- Fixed shaft at a robot's elbow. It stands out of the lower arm, and the forearm and a levelling triangle swing on it.
- Datum: the floor of the recess in the arm, at 0; distances run toward the free end.
- Arm: recess 150 mm across and 25 mm deep; ten 13.5 mm holes through its floor on a 125 mm circle.
- Forearm bearings: 80 mm bore, cones from 100 to 200 mm. Their seal runs on 100 mm diameter, from 86 to 98 mm.
- Loose sleeve: from 200 to 238 mm; bored 80 mm for its first 6 mm, then 50 mm.
- Triangle bearings: 50 mm bore, from 238 to 294 mm, held by a self-locking M50 x 1.5 nut 11 mm thick, which needs no slot in the shaft.
- A cap closes the end at 309 mm, with an M20 plug on the axis.
- Grease for the forearm's bearings must come in from the free end.
- Worst loads: 67 kN across the shaft at 150 mm, 8 kN at 290 mm.
- 60 a year, in a dusty hall.

A cantilever with 67 kN on it wants its largest diameter at the root. The shaft is 100 mm there, where the seal runs anyway. Both loads together bend it at the flange by at most 67 x 0.125 + 8 x 0.265 = 10.5 kN m, which is 107 MPa on 98,200 mm³. At the step down to 50 mm, 8 kN on 86 mm gives 56 MPa. 42CrMo4 carries both with a wide margin where the shaft is smooth, and it hardens for the seal.

Sharp inner corners at the flange, at the bearings' shoulder and at the step to 50 mm would more than triple the stress there, and invite cracks in hardening. So the corner at the flange has a radius of 4 mm and the other two have 1.5 mm, which bearing and sleeve clear. Rounded like this, they raise the stress less than threefold, so to 3 x 107 = 321 MPa at most, and hardened 42CrMo4 of this thickness yields at 550 MPa or more.

It is turned from bar, then hardened, and the bearing seats and seal land are ground. The 25 mm flange fills the arm's recess and has ten M12 threads right through, so the screws come from the arm's outer side.

The free end has a well, 24 mm wide and 45 mm deep, for a grease nipple behind the cap's plug. A 9 mm hole leads from it to a cross hole and a shallow groove midway between the forearm's bearings.

The part in FreeCAD (millimetres):

```python
"""Elbow shaft. z = 0 lies midway between the forearm's bearings; the floor of the arm's recess is at z = 150, and the free end points down, to z = -157.5."""

import math
import FreeCAD as App
import Part
from FreeCAD import Vector

UP, DOWN = Vector(0, 0, 1), Vector(0, 0, -1)


def polar(r, angle):
    return r * math.cos(math.radians(angle)), r * math.sin(math.radians(angle))


def circle_of(count, pcd, z):
    return [Vector(*polar(pcd / 2, 360 * k / count), z) for k in range(count)]


def chamfered(section):
    """A lathe section of (diameter, z, chamfer) as points in the XZ plane, its chamfers cut."""
    points, out = [Vector(p[0] / 2, 0, p[1]) for p in section], []
    for k, p in enumerate(points):
        c = section[k][2] if len(section[k]) > 2 else 0
        out += [p + (q - p).normalize() * c for q in (points[k - 1], points[(k + 1) % len(points)])] if c else [p]
    return out


WRIST_BORE = 50
ELBOW_BORE = 80
ELBOW_SEAL = 100
HUB_FACE = -147
HUB_CONE = -144  # z of the outer face of the wrist bearings' far inner ring
ELBOW_CONE = 50  # z of the outer face of the elbow bearings' near inner ring
EASY = 0.16
ELBOW_SEAT = 150
ELBOW_FLANGE = 150
ELBOW_PCD = 125
ELBOW_SCREWS = 10
ELBOW_FLANGE_T = 25
NUT_END = 10.5
NIPPLE, NIPPLE_PITCH = 10, 1
NIPPLE_WELL = (24, 45)
GRIP = 0.015  # bearing seats are m5
SHAFT_STEP = -54
INNER_CORNERS = [(ELBOW_SEAL, ELBOW_SEAT - ELBOW_FLANGE_T, 4), (ELBOW_BORE, ELBOW_CONE, 1.5), (WRIST_BORE, SHAFT_STEP, 1.5)]  # diameter, z, radius: at the flange, the bearings' shoulder and the step

small, big, land = WRIST_BORE, ELBOW_BORE, ELBOW_SEAL
end = HUB_FACE - NUT_END
under, flange, floor = ELBOW_SEAT - ELBOW_FLANGE_T, ELBOW_FLANGE - EASY, end + NIPPLE_WELL[1]
core = NIPPLE - NIPPLE_PITCH

section = [
    # grease bore, nipple's thread and well
    (0, 3 + 0.6 * core / 2), (core, 3), (core, floor + 9), (NIPPLE, floor + 9), (NIPPLE, floor),
    (NIPPLE_WELL[0], floor), (NIPPLE_WELL[0], end, 0.5),
    # locknut's thread and groove
    (small, end, 1.5), (small, HUB_CONE), (small - 2.3, HUB_CONE), (small - 2.3, HUB_CONE + 3), (small + GRIP, HUB_CONE + 3),
    # bearing seats, with the grease groove between the elbow's bearings
    (small + GRIP, SHAFT_STEP), (big + GRIP, SHAFT_STEP, 1),
    (big + GRIP, -3), (big - 2, -3), (big - 2, 3), (big + GRIP, 3), (big + GRIP, ELBOW_CONE),
    # seal's land and flange
    (land, ELBOW_CONE, 2), (land, under), (flange, under, 1), (flange, ELBOW_SEAT, 1), (0, ELBOW_SEAT),
]
points = chamfered(section)
piece = Part.Face(Part.makePolygon(points + [points[0]])).revolve(Vector(0, 0, 0), UP, 360)

holes = [Part.makeCylinder(12 / 2, ELBOW_FLANGE_T + 2, p + UP, DOWN) for p in circle_of(ELBOW_SCREWS, ELBOW_PCD, ELBOW_SEAT)]
holes.append(Part.makeCylinder(5 / 2, big / 2, Vector(big / 2, 0, 0), Vector(-1, 0, 0)))
piece = piece.cut(holes)

for d, z, r in INNER_CORNERS:
    circles = [e for e in piece.Edges if isinstance(e.Curve, Part.Circle) and abs(e.Curve.Center.z - z) < 0.1]
    piece = piece.makeFillet(r, [e for e in circles if abs(e.Curve.Radius - d / 2) < 0.1])

result = piece
Part.show(result)
```
